Behind the 42 magnets of an outrunner motor, a ring must close the magnetic path from pole to pole and hold the magnets against spin at 4,400 rpm. The magnets form a circle 84.34 mm across and 9 mm long, bonded inside the ring, with an average of 0.7 T over each pole. Outside, a light alloy shell of 89 mm will be bored to suit and needs at least 0.8 mm of wall; it leaves 17 mm of length. Damp air reaches the ring, and 600 are needed a year.

The wall is set by magnetism. Each pole covers π × 84.4 / 42 = 6.3 mm, and half its flux turns each way into the ring: 0.7 × 3.15 / 1.28 = 1.7 T in a wall of 1.28 mm. Mild steel carries that. A much thinner wall would saturate; a thicker one adds mass at the rim.

The bore is 84.4 mm, which leaves 0.06 for glue. The outside is 86.96, so the shell keeps about 1 mm. At 10 mm long the ring covers the magnets with 0.5 to spare at each end.

It is turned and bored from thick-walled steel pipe, which wastes far less than bar, and parted off. A 5 µm zinc coat guards it against damp.

The model, in CadQuery:

```python
"""Flux ring."""

import cadquery as cq

PLAY = 0.04

STATOR_Z = 28
STACK = 8
FLUX_D, FLUX_BORE, FLUX_Z = 87, 84.4, (STATOR_Z - 1, STATOR_Z + STACK + 1)  # the ring's wall carries 1.7 tesla

result = (
    cq.Workplane("XY", origin=(0, 0, FLUX_Z[0]))
    .circle((FLUX_D - PLAY) / 2)
    .circle(FLUX_BORE / 2)
    .extrude(FLUX_Z[1] - FLUX_Z[0])
)
```
